Round the knob of a gas stove, this trim part fills a recess in the front panel and shows the cook where the low flame is. From the panel's outer face, the recess is 2.5 mm deep with a floor 57.5 mm across, in 0.5 mm sheet. The knob is 46.2 mm across; its rim stands 3 mm out and moves 3.5 mm inward when pushed, turning freely all the while. An 8 mm stem passes through the middle. Two screws with heads 5.6 mm across and 2.4 mm high sit on the recess floor, 17.5 mm above and below the centre, and a fitter must reach them once the knob is off. Two 3.2 mm holes for fixing the ring go through the recess floor, 17.5 mm to the left and right of the centre. Low flame is at about 152 degrees anticlockwise from the top. It carries no load but gets wiped with greasy cloths.

The knob's rim travels to 0.5 mm below the panel's face, so the ring's floor lies 1 mm below it and leaves 0.5 mm. The wall round the knob clears it by about 0.4 mm and rises 6 mm above the panel.

The ring is moulded in black ABS, 56 mm across. Its floor is 1.5 mm thick, and a groove in the underside cores out the rim to walls of about 1.5 mm. With a flat roof 0.5 mm above the panel's face, the groove would leave the rim over it 3.3 mm thick, and the visible slope would be liable to sink. So the groove's roof rises with the slope, from 0.8 mm above the panel's face at its outer side to 2.7 mm at its inner side; that leaves about 1.5 mm under the slope and 2.3 mm at the crest.

Two 7.5 mm holes leave the screw heads clear, so the valve can be removed without disturbing the ring. The stem's hole is 12 mm.

Two 3 mm pegs go through the panel and are melted over behind it into 5 mm heads. No screw shows, and the ring cannot turn, so its mark stays true. The mark is a tick at 152 degrees, sunk 0.5 mm along the knob's axis, which is 0.27 mm square to the rim's sloping face; being engraved, it does not wipe off like print.

The part in CadQuery (millimetres):

```python
"""Ring, drawn as fitted, with its pegs melted over behind the panel.

They are moulded as plain 3 mm pins, about 3.1 mm long, which gives the heads their material.
"""

import cadquery as cq

SHEET = 0.5
KNOB_RECESS = 2.5
STEM_HOLE = 12
PANEL_SCREWS = [(0, 17.5), (0, -17.5)]
KNOB_R = 23
LOW_MARK = 152
RING_FLOOR, RING_PEGS, PEG_D, PEG_HEAD = 1.5, [(17.5, 0), (-17.5, 0)], 3, (5, 1)


def rounded(corners):
    """A face from an outline."""
    points = [c[:2] for c in corners]
    face = cq.Sketch().polygon([*points, points[0]])
    for x, y, radius in (c for c in corners if len(c) == 3):
        face = face.reset().vertices(cq.selectors.NearestToPointSelector((x, y, 0))).fillet(radius)
    return face.reset()


def turned(corners):
    """A solid of revolution about z from an outline of radii and heights."""
    return cq.Workplane("XZ").placeSketch(rounded(corners)).revolve(360, (0, 0, 0), (0, 1, 0))


def ring_on_pegs(end):
    """The ring, with two pegs that pass through the panel and finish in that outline."""
    low, floor = -KNOB_RECESS, RING_FLOOR - KNOB_RECESS
    # the groove's roof rises with the slope, so that the slope doesn't sink
    body = turned([(STEM_HOLE / 2, low), (24.9, low), (25.1, 2.7), (26.3, 0.8), (26.7, low), (28.1, low), (28, 1), (24.8, 6, 0.4), (KNOB_R + 0.7, 6, 0.4),
                   (KNOB_R + 0.5, floor, 0.3), (STEM_HOLE / 2, floor)])
    # the low flame's symbol as an engraved tick
    mark = (
        cq.Workplane("XY", origin=(0, 0, 1))
        .transformed(rotate=(0, 0, 90 + LOW_MARK))
        .placeSketch(rounded([(25, -1.5, 0.7), (27.8, -1.5, 0.7), (26.4, 2.5, 0.3)]))
        .extrude(6)
        .cut(body.translate((0, 0, -0.5)))
    )
    # the heads of the valve's screws stand clear in these
    holes = cq.Workplane("XY", origin=(0, 0, low)).pushPoints(PANEL_SCREWS).circle(3.75).extrude(RING_FLOOR)
    ring = body.cut(mark).cut(holes)
    peg = turned([(0, SHEET), (PEG_D / 2, SHEET), *end])
    for x, y in RING_PEGS:
        ring = ring.union(peg.translate((x, y, low - SHEET)))
    return ring


d, height = PEG_HEAD

result = ring_on_pegs([(PEG_D / 2, 0), (d / 2, 0), (d / 2, -height, 0.6), (0, -height)])
```
